Four levers raise and lower the brows of a soft-faced robot head, two above each eye. All four should be the same part, so eight are needed a year.

Measured from the lever's pivot, in its middle plane:
- The pivot is a fixed steel shoulder screw, 3 mm in diameter and 8 mm long between its faces.
- A flat link pushes and pulls 18 mm ahead of the pivot, on an M2 shoulder screw. Its plane begins 3 mm to one side of the middle plane; which side depends on the place.
- The skin carries a 5 × 2 mm magnet in a plastic pad, 10 mm wide and 7.2 mm high. The magnets meet 35 mm ahead of the pivot, and the skin's magnet stands 1 mm proud of its pad.
- The lever swings 10° one way and 6° the other.
- The skin pulls with 2 N; a stalled motor puts up to 25 N on the link.
- The skin must come off by hand.

At eight a year, and with a magnet seat, a hub and a boss in one small piece, I print the lever in PA12 powder and ream its hub.

The hub is 7.5 mm long on the 8 mm shoulder, so it turns freely with little side play. The arm is 6 mm wide and 3.6 mm high. If the tip jams while the motor stalls, the tip carries 25 × 18 / 35 = 12.9 N. Just ahead of the link's boss, 14 mm from the tip, that gives 12.9 × 14 / (6 × 3.6² / 6) = 14 MPa, under a third of what this nylon bears.

The boss at 18 mm is as wide as the arm and bored right through. A brass M2 insert can go in from either side, and one part serves all four places.

The magnet lies in a pocket in the tip. The walls stand 0.8 mm past its face and form a shallow socket, which centres the skin's magnet and takes side pull. The magnets then only have to resist the skin's forward pull.

The model, in OpenSCAD:

```openscad
// Brow lever.

$fn = 96;

LINK_PLAY = 0.25;  // at each end of the hub
KNEE_D = 6;
PIVOT_INSERT_D = 3;
PIVOT_D = 3;
AXLE_SHOULDER = 8;
PRINT_PLAY = 0.3;
MAGNET_D = 5;
MAGNET_H = 2;
SOCKET = 0.8;
BROW_LEVER = 35;
BROW_PIN = 18;
BROW_WIDE = 6;
BROW_HUB = AXLE_SHOULDER - 2 * LINK_PLAY;
CONNECTOR = [10, 2.9, 7.2];

eps = 0.01;

// A cylinder along x, centred on the point (0, y, 0).
module across(width, y, d) {
    translate([0, y, 0])
        rotate([0, 90, 0])
            cylinder(d = d, h = width, center = true);
}

// A block from y0 to y1, centred in x and z.
module block(width, y0, y1, height) {
    translate([-width / 2, y0, -height / 2])
        cube([width, y1 - y0, height]);
}

// The pocket behind a magnet's face, and the socket before it.
module magnet_pocket(y) {
    translate([0, y, 0])
        rotate([90, 0, 0])
            cylinder(d = MAGNET_D + PRINT_PLAY, h = 2 * MAGNET_H, center = true);
}

difference() {
    union() {
        across(BROW_HUB, 0, 7);
        across(BROW_WIDE, -BROW_PIN, KNEE_D);
        block(BROW_WIDE, 1 - BROW_LEVER, 0, 3.6);
        block(8, -BROW_LEVER - SOCKET, 4 - BROW_LEVER, CONNECTOR[2]);
    }
    across(BROW_HUB + 2 * eps, 0, PIVOT_D);
    across(BROW_WIDE + 2 * eps, -BROW_PIN, PIVOT_INSERT_D);
    magnet_pocket(-BROW_LEVER);
}
```
